The print bed of a desktop printer rides on a 5 mm aluminium plate with a large window in it. Behind the window only a strip about 100 mm wide remains, and a lifting nut pushes up at its middle with up to 70 N. Design the part that stiffens this strip.

Datum: the plate's underside, on its centre line.

- A 2 mm skirt runs down both sides of the plate; its inner faces are 286 mm either side of centre.
- The nut's axis is 19 mm behind the new part's rear face; its flange begins 5 mm behind that face.
- The rear face also carries a drag chain's end bracket, by two M3 screws 155 mm right of centre, 10 and 20 mm below the plate.
- At the lowest bed position there are 54 mm between plate and floor.

The part is joined permanently to the plate. 400 a year.

Loaded with 70 N over some 572 mm, the bare strip would bend by FL³/48EI, about 3.7 mm. A rib standing on edge cures that with little weight. With a 3 x 28 mm rib joined to it, the strip bends only about 0.15 mm.

The rib is laser-cut from 5052-H32 sheet, which welds well, and is stitched to the plate's underside. It is 571 mm long, which leaves 0.5 mm to the skirt at each end, so it drops in without fitting.

The chain's bracket needs screws 10 and 20 mm down. A height of 28 mm leaves 8 mm below the lower one. Both holes are tapped M3 straight into the sheet, where 3 mm gives six turns of thread, so no nuts are needed.

CAD program (CadQuery, mm):

```python
"""Carrier rib, drawn lying flat: x = 0 is the plate's centre line, y = 0 its underside with y pointing up, and z runs forward from the rib's rear face."""

import cadquery as cq

PLATE = 5
CHAIN_HOLES = (7, 17)
CARRIER_Z = 194
CARRIER_X = 288
BED_CHAIN_X, BED_CHAIN_Z = 155, (221, 162)  # the drag chain's end pins: x, and their heights in the printer, where CARRIER_Z is the plate's top; the second pin is the one at this rib
RIB_T = 3
RIB_H = 28
RIB_GAP = 0.5  # between each of its ends and the skirt


rib = (  # it spans between the skirt's sides, in front of the nut
    cq.Workplane("XY")
    .moveTo(0, -RIB_H / 2)
    .rect(2 * (CARRIER_X - 2 - RIB_GAP), RIB_H)
    .pushPoints([(BED_CHAIN_X, BED_CHAIN_Z[1] + d - CARRIER_Z + PLATE) for d in CHAIN_HOLES])
    .circle(3 / 2)
    .extrude(RIB_T)
)

result = rib
```
